- Function: cover the outside of an elbow joint on a bomb disposal robot, so that mud stays out of the shaft's hexagon.
- Datum: the outer face of the arm's side plate, on the joint's axis.
- Side plate: 12 mm thick and 120 mm across here, with four M4 threads on a 104 mm circle at 45°. Toward the upper arm it runs on, to 155 mm from the axis.
- Openings to be covered lie within 98 mm diameter. The shaft ends 0.3 mm below the face.
- Turns with the plate and carries no drive load, but meets walls and door frames; nothing may catch on it.
- Hosed down. Removed with a hand tool for inspection.
- 200 a year.

Since the cap only covers and takes scrapes, a shallow disc is enough. It is turned from 6061 and painted.

Its 120 mm diameter matches the plate's round end, so nothing overhangs there. Four M4 screws are countersunk, so that their heads don't catch either.

Toward the upper arm, though, the plate runs on under the cap's edge, which stands 5 mm above it. A 1.5 mm chamfer would leave 3.5 mm of that upright, and a door frame that slides along the arm could catch there. So the edge has a bevel 3 mm wide and 4.5 mm high all round; that leaves 0.5 mm upright, and 0.5 mm of face outside the countersinks. The bevel rises at 56°, so a frame slides up it while the coefficient of friction is below 1 / tan 56° = 0.67; wood on metal has 0.2 to 0.6.

The rim is 5 mm thick, which leaves 2.8 mm of metal under the countersinks. Inside 90 mm diameter the back is recessed by 2 mm. That leaves a 3 mm disc, saves about 34 g, and keeps the middle off the shaft's end, so the rim seats flat. Outside the plate's openings, from 98 to 120 mm, a closed ring of contact 11 mm wide keeps mud out.

The model, in build123d:

```python
"""Arm hub cap."""

from collections import namedtuple
from math import cos, radians, sin
from build123d import *

FOOT_Y = 64
PLATE_GAP = 1                                   # with FOOT_Y, sizes only the larger cap of the shoulder joint
Worm = namedtuple("Worm", "module d half collar seat bearing tail socket cap pcd screw")
ARM_WORM = Worm(3, 35, 23, 26, 33, (20, 42, 15), 60, 12, 46, 52, 4)
Mesh = namedtuple("Mesh", "worm teeth face offset")
SHOULDER_MESH = Mesh(ARM_WORM, 33, 28, 0)
ARM_MESH = Mesh(ARM_WORM, 30, 28, 18)
Joint = namedtuple("Joint", "mesh r room start end cap")
SHOULDER = Joint(SHOULDER_MESH, 64, 110, 112, 36, 21)
ARM = Joint(ARM_MESH, 60, 101, 107, 27, 5)
Thread = namedtuple("Thread", "pitch clear key head flats bolt nut lock")
M = {3: Thread(0.5, 3.4, 2.5, 5.5, 5.5, 2, 2.4, 4), 4: Thread(0.7, 4.5, 3, 7, 7, 2.8, 3.2, 5), 5: Thread(0.8, 5.5, 4, 8.5, 8, 3.5, 4.7, 6.3),
     6: Thread(1, 6.6, 5, 10, 10, 4, 5.2, 7), 8: Thread(1.25, 9, 6, 13, 13, 5.3, 6.8, 9.2), 10: Thread(1.5, 11, 8, 16, 16, 6.4, 8.4, 11.4)}
BEVEL = (3, 4.5)                                # width and height: a door frame slides up it from the side plate
CUT = Mode.SUBTRACT


def polar(r, angle):
    return r * cos(radians(angle)), r * sin(radians(angle))


def circle_of(pcd, count, start=0):
    return [polar(pcd / 2, start + 360 * k / count) for k in range(count)]


def facing(axis, at):
    """A plane at that coordinate, looking along the axis; points on it keep the two other coordinates in their order."""
    k = "XYZ".index(axis[1])
    normal = [(1 if axis[0] == "+" else -1) * (i == k) for i in range(3)]
    return lambda u, v: Plane([u, v][:k] + [at] + [u, v][k:], z_dir=normal).location


def outline(points, plane=Plane.XY):
    """A closed sketch through the points; a third number rounds that corner."""
    with BuildSketch() as sketch:
        with BuildLine():
            Polyline(*[p[:2] for p in points], close=True)
        make_face()
        for p in points:
            if len(p) > 2:
                fillet(sketch.vertices().sort_by_distance(p[:2])[0], p[2])
    return plane * sketch.sketch


def profile(*points):
    """Half a turned section from (diameter, z); a third number chamfers that corner."""
    corners, out = [Vector(p[0] / 2, p[1]) for p in points], []
    for k, p in enumerate(corners):
        near = (corners[k - 1], corners[(k + 1) % len(corners)])
        out += [p + (q - p).normalized() * points[k][2] for q in near] if len(points[k]) > 2 else [p]
    return list(dict.fromkeys((round(p.X, 4), round(p.Y, 4)) for p in out))


def turn(section, mode=Mode.ADD):
    revolve(outline(section, Plane.XZ), Axis.Z, mode=mode)


def sink(face, points, *steps, mode=CUT):
    """A round hole of (diameter, depth) steps at each point of a face."""
    section = profile((0, 0), *[(p[0], -p[1], *p[2:]) for p in steps], *([(0, -steps[-1][1])] if steps[-1][0] else []))
    tool = Solid.revolve(outline(section, Plane.XZ).face(), 360, Axis.Z)
    add([face(*p) * tool for p in points], mode=mode)


def countersink(face, points, m, depth):
    sink(face, points, (2.24 * m, 0), (M[m].clear, (2.24 * m - M[m].clear) / 2), (M[m].clear, depth))


def cap_screws(j):
    return circle_of(2 * j.r - 16, 4, 45)


def cheek_radius(j):
    return FOOT_Y - PLATE_GAP if j is SHOULDER else j.r


def hub_cap_section(j):
    d, bore = 2 * cheek_radius(j), 2 * j.r - (25 if j is SHOULDER else 30)
    edge = [(d, j.cap, 1.5)] if j is SHOULDER else [(d, j.cap - BEVEL[1]), (d - 2 * BEVEL[0], j.cap)]     # the shoulder's countersinks leave no room for the bevel
    return profile((0, j.cap - 3), (bore, j.cap - 3), (bore, 0), (d, 0), *edge, (0, j.cap))


j = ARM

with BuildPart() as part:
    turn(hub_cap_section(j))
    countersink(facing("+Z", j.cap), cap_screws(j), 4, j.cap)

result = part.part
```
